At a conveyor's outlet, a flat belt runs pressed against the undersides of the rollers. Fingers must be kept out of it over the first 1,200 mm.

Datum: the side beam's inner face (x = 0, positive inward), the roller axes (z = 0) and the guard's outlet end (y = 0). Rollers are 50.8 mm in diameter, the first at y = 30, then every 112.5 mm. Belt, idlers and their studs fill x = 16 to 77 and z = -80 to -20. A 12.7 mm thick rail lies on the beam from z = -124.5 to -35.5. It has M6 threads at y = 275 and 925, z = -107. Two spacer tubes, 12.7 mm across and 68 mm long, are welded inside the guard and stand on the rail round these threads. Above the beam, whose top is at z = -85, roller holders begin at x = -13.

A separate plate closes the outlet end. Expect knocks from hands and boards, and wood dust. 120 a year.

The belt has to be enclosed from below, from the inner side and from above, yet every roller must pass through the top. One sheet folded into a three-sided channel does most of it: DC01, 1.9 mm, laser-cut, then bent twice.

- The floor lies at z = -130, just under the rail.
- The wall's inner face is at x = 80.7, which clears the idler studs by 3.6 mm.
- The top lies at z = -15 and reaches back to x = -9, 4 mm short of the holders.

Eleven notches, 48 mm wide, let the rollers through. At the top's height a roller is 41 mm across, so 3.5 mm of the top stays open on each side, too little for a finger. The notches run on down into the wall. Square lower corners would leave openings there nearly 11 mm across beside each roller, about 11 mm from the belt's edge, so the notches follow the roller at a radius of 29 mm about its axis, which leaves 3.6 mm. Between them stand tongues 64.5 mm wide that cover the belt. The first notch stops at y = 6, like the others 24 mm from its roller's axis. Open to the outlet end, it would leave 9.5 mm before the first roller, just where the belt runs in under it. The 6 mm strip that remains is welded to the end plate. Two 6.6 mm holes in the wall face the rail's threads, through the spacers.

On the outer side, the guard alone leaves 18.6 mm open between the rail and the top, within reach over the beam between two holders. A lip on the top can't close it, as it would catch on the belt and idlers when the guard is pushed in from the inner side. So a separate 1.9 mm strip is asked of the rail's designer. It lies on the rail's outer face, from z = -60 to -20 and over the guard's whole length, cut out round the rollers at the same 29 mm radius. M5 screws hold it, between the holders and clear of the idler studs, and it goes on once the rollers are in. It leaves 3.1 mm under the top. Without this strip a finger can still get in, and the conveyor must not run.

CAD program (FreeCAD, mm):

```python
"""Nip guard. y is the height, z runs toward the outlet. The brief's datum lies at x = -595, y = 1000, z = 3575."""

import math

import FreeCAD as App
import Part
from FreeCAD import Vector

X = Vector(1, 0, 0)

GA14 = 1.9
T13 = 12.7
BEND_RATIO = 1.25  # inside radius of a bend, in thicknesses
CLEAR = {4: 4.5, 5: 5.5, 6: 6.6, 8: 9, 10: 11, 12: 13.5, 16: 17.5, 20: 22}
CONVEYOR_Y = (-3570, 930)
SIDE_X = 620
SIDE_W = 50
CONVEYOR_L = CONVEYOR_Y[1] - CONVEYOR_Y[0]
SIDE_IN = SIDE_X - SIDE_W / 2
STATIONS = 40
ROLLER_Z = 1000
HOLDER_TOE = 25
HOLDER_W = 24
ROLLER_PITCH = CONVEYOR_L / STATIONS
ROLLER_Y = [CONVEYOR_Y[0] + HOLDER_TOE + k * ROLLER_PITCH for k in range(STATIONS)]
HOLDER_IN = SIDE_X - HOLDER_W / 2
IDLER_RAIL = (88.9, T13)
GUARD_Y = (CONVEYOR_Y[0] - 5, CONVEYOR_Y[0] + 1195)
GUARD_NOTCH = (48, 29)  # a notch: its width, and its radius about the roller's axis
GUARD_SPACER_L = 68
GUARD_SCREWS = [(-3300, 893), (-2650, 893)]
GUARD_X, GUARD_Z = -SIDE_IN + IDLER_RAIL[1] + GUARD_SPACER_L + GA14, (870, 985)
GUARD_LINE = [(5 - SIDE_IN, GUARD_Z[0]), (GUARD_X, GUARD_Z[0]), (GUARD_X, GUARD_Z[1]), (4 - HOLDER_IN, GUARD_Z[1])]


def folded(line, t, z0, z1):
    """Channel of sheet bent about lines along z. line: the corners of its outer face, from the low flange to the high one."""
    (low_x, low_y), (wall_x, _), _, (high_x, high_y) = line
    other = [(high_x, high_y - t), (wall_x - t, high_y - t), (wall_x - t, low_y + t), (low_x, low_y + t)]
    points = [Vector(x, y, z0) for x, y in line + other]
    part = Part.Face(Part.makePolygon(points + points[:1])).extrude(Vector(0, 0, z1 - z0))
    for x, r in ((wall_x, (BEND_RATIO + 1) * t), (wall_x - t, BEND_RATIO * t)):
        bends = [e for e in part.Edges
                 if abs(e.Length - (z1 - z0)) < 0.01 and abs(e.CenterOfMass.x - x) < 0.01]
        part = part.makeFillet(r, bends)
    return part


width, radius = GUARD_NOTCH
part = folded(GUARD_LINE, GA14, -GUARD_Y[1], -GUARD_Y[0])

cuts = []
arc_end = ROLLER_Z - math.sqrt(radius**2 - (width / 2)**2)
for y in (y for y in ROLLER_Y if y < GUARD_Y[1]):
    # Straight flanks through the top, and an arc round the roller in the wall
    a = Vector(-SIDE_X, arc_end, -y - width / 2)
    b = Vector(-SIDE_X, arc_end, -y + width / 2)
    c = Vector(-SIDE_X, ROLLER_Z, -y + width / 2)
    d = Vector(-SIDE_X, ROLLER_Z, -y - width / 2)
    notch = Part.Wire([
        Part.Arc(a, Vector(-SIDE_X, ROLLER_Z - radius, -y), b).toShape(),
        Part.LineSegment(b, c).toShape(),
        Part.LineSegment(c, d).toShape(),
        Part.LineSegment(d, a).toShape(),
    ])
    cuts.append(Part.Face(notch).extrude(X * (2 * SIDE_X)))

for y, z in GUARD_SCREWS:
    cuts.append(Part.makeCylinder(CLEAR[6] / 2, 3 * GA14, Vector(GUARD_X + GA14, z, -y), -X))

result = part.cut(cuts).removeSplitter()
Part.show(result)
```
